- Roof over the rear of a cold well at 4 °C. A tray with two sample plates backs into it, and fans blow cold air forward through it.
- Datum: on the centre line, at the height of the tray's rods; y to the rear from the tray's loading position.
- Stands on the well's rim at z 23: 208 mm wide outside, 184 mm inside. Rear wall at y 406.5.
- A steel wall at y 120.5 has an opening 209 mm wide that ends at z 92. A carriage passes above at z 95.
- The needle works at y 57.5, and its foot reaches back to y 67.
- In front, a lid covers the well up to y 44.5; its side walls slide back against this part.
- Inside: plates up to z 67, and an air wall at y 352, 183 mm wide and up to z 76.5, that should seal against this part.
- A foam plug, 184 mm wide and 15 mm thick, stands against the rear wall and fills the inside up to z 77, but for a notch for leads in the middle of its top, 24 mm wide and down to z 52.
- A bundle of thin leads comes down at x -4, y 383.5.
- Damp air, no load. Quantity: 1,000 a year.

The roof keeps cold air over the plates and closes on the air wall, so a soft insulator suits it. It is moulded from closed-cell foam, which takes up no moisture.

Outside it fills the steel wall's opening: 208 mm wide at its foot, with its top at z 92 and 3 mm under the carriage. Inside it reaches z 77, just above the air wall. That leaves 15 mm for the roof, and the rim gives sides of 12 mm.

The inside narrows with 1° of draft to 182.1 mm at the roof. A plain inside doesn't seal the air wall: at the roof the foam is squeezed by about 0.4 mm at each end, but below z 52 a gap opens there, 0.5 mm wide at the rim, and another of 0.5 mm runs along the wall's top. So a rib 1 mm high runs across the roof and down both sides, from y 347 to 357 at the roof and from y 348 to 356 at the rim. The wall presses into it by 0.5 mm along its top and at the rim, and by 1.4 mm at its upper corners.

The front starts at y 69.5 on the rim and leans back to y 72.3 under the roof, 5.3 mm behind the needle's foot, so the open slot stays short: 28 mm from the lid. Both ends lean by 3°, where the halves of the mould shut on them; the foam plug closes the gap that this leaves at the rear wall, except over its notch, where 24 by 2.8 mm stays open behind the fans. Putty must fill the notch round its leads, up to the roof, as the rear wall is fitted. One 14 mm hole lets the leads through. They leave it almost wholly open behind the fans, which would draw damp air in, so putty closes it round them, pressed in from the rear end before the rear wall shuts that.

CAD program (CadQuery, mm):

```python
"""Foam tunnel. Moulded foam roof into which the tray retreats; its front edge is the lintel."""

import math
import cadquery as cq

DEPTH = 510
T = 1.5
DRAFT = 1
SHUT_OFF = 3
BACK = DEPTH - T  # outer face of the rear panel
TRAY = cq.Vector(24, 100.5, 80)
TUB_HALF = 104
TUB_WALL = 12
TUB_TOP = 23
TUB_INNER = TUB_HALF - TUB_WALL
TUB_END = BACK - T - TRAY.y
TUNNEL_FRONT, TUNNEL_TOP, LINTEL = 69.5, 92, 15
SEAL_RIB, SEAL_RIB_Y = 1, (348, 356)  # height of the rib into which the air wall presses, and its ends at the rim
SHELF_Z = 177
SHELF_TOP = SHELF_Z + T
COLD_WAY = cq.Vector(20, 484, SHELF_TOP)


def lean(depth, angle=DRAFT):
    return abs(depth) * math.tan(math.radians(angle))


def drafted(half, span, top):
    """A block from the tub's rim up to a height; it narrows on the way by the draft."""
    return (
        cq.Workplane("XY", origin=(0, (span[0] + span[1]) / 2, TUB_TOP))
        .rect(2 * half, span[1] - span[0])
        .extrude(top - TUB_TOP, taper=DRAFT)
    )


def tunnel_side():
    """The tunnel seen from the side; the halves of its mould shut on both ends."""
    back = lean(TUNNEL_TOP - TUB_TOP, SHUT_OFF)
    return (
        cq.Workplane("YZ")
        .polyline([(TUNNEL_FRONT, TUB_TOP), (TUB_END, TUB_TOP), (TUB_END - back, TUNNEL_TOP), (TUNNEL_FRONT + back, TUNNEL_TOP)])
        .close()
        .extrude(TUB_HALF, both=True)
    )


tunnel = (
    drafted(TUB_HALF, (TUNNEL_FRONT, TUB_END), TUNNEL_TOP)
    .faces(">Z")
    .edges("|Y")
    .fillet(3)
    .intersect(tunnel_side())
)

# the inside is cut to the rib's height, and then to its full size before and behind the rib
tunnel = tunnel.cut(drafted(TUB_INNER - SEAL_RIB, (TUNNEL_FRONT - 5, TUB_END + 5), TUNNEL_TOP - LINTEL - SEAL_RIB))
for span in ((TUNNEL_FRONT - 5, SEAL_RIB_Y[0]), (SEAL_RIB_Y[1], TUB_END + 5)):
    tunnel = tunnel.cut(drafted(TUB_INNER, span, TUNNEL_TOP - LINTEL))

cold_way = (
    cq.Workplane("XZ", origin=(COLD_WAY.x - TRAY.x, COLD_WAY.y - TRAY.y, TUNNEL_TOP))
    .polyline([(0, 0), (7 + lean(LINTEL), 0), (7, -LINTEL), (0, -LINTEL)])
    .close()
    .revolve(360, (0, 0, 0), (0, 1, 0))
)
tunnel = tunnel.cut(cold_way)  # closed with putty round the leads

result = tunnel
```
